Job: join two soft bellows end to end, so that air passes and the joint can be held on a glove's finger.

Given:
- Two PVC necks, each 11.4 mm inside, 12.6 mm outside and 3.1 mm long.
- The joined necks snap sideways into a holder 7 mm long, with a bore of 12.8 mm and a throat of 11.8 mm.
- Air from -60 to +110 kPa, sealed for the life of the glove.
- Each bellows presses on the joint with up to 23 N.
- The bore should hinder the air as little as possible.

A set holds 15, so 450,000 are needed a year. Either end must fit either bellows.

A short tube with a spigot at each end does the job, and being symmetrical it cannot go in the wrong way round.

Each spigot is 3.1 mm long, as the neck is, and 11.5 mm across. The soft neck is stretched on by 0.1 mm and bonded with solvent, which ABS and PVC both accept. The last 0.5 mm tapers, so the neck starts easily.

Between the spigots stands a rib 0.8 mm wide. It stops both necks and brings the joint to the holder's 7 mm. Its diameter of 12.6 mm is flush with the necks, so nothing catches in the throat. The bore is 9 mm, which leaves a wall of about 1.2 mm; 23 N on that ring is only 0.6 N/mm².

The part is injection moulded. The mould parts at the rib, so no seam line crosses a sealing face. The bore widens slightly from the middle to both ends, for a core from each side.

The part in FreeCAD (millimetres):

```python
"""Middle connector."""

import FreeCAD as App
import Part
from FreeCAD import Vector

NECK_D, NECK_BORE, NECK_L = 12.6, 11.4, 3.1  # both necks are sized inside after blowing
SPIGOT_D, SPIGOT_BORE = NECK_BORE + 0.1, 9  # the soft necks are stretched on and solvent-bonded
SEAT_W = 7


def outline(points):
    """A closed face through (x, y)."""
    corners = [Vector(x, y, 0) for x, y in points]
    return Part.Face(Part.makePolygon(corners + corners[:1]))


def spigot(sign=1):
    """Profile of a spigot under a neck, from its shoulder to its lead-in."""
    rows = [(NECK_L, SPIGOT_D + 0.04), (0.5, SPIGOT_D - 0.04), (0, SPIGOT_D - 0.6), (0, SPIGOT_BORE + 0.2)]  # from the tip, diameter
    return [(sign * (SEAT_W / 2 - back), d / 2) for back, d in rows]


shoulder, rib = SEAT_W / 2 - NECK_L, NECK_D / 2
profile = outline([(0, SPIGOT_BORE / 2), *spigot(-1)[::-1], (-shoulder, rib), (shoulder, rib), *spigot()])
connector = profile.revolve(Vector(0, 0, 0), Vector(1, 0, 0), 360)

result = connector
Part.show(result)
```
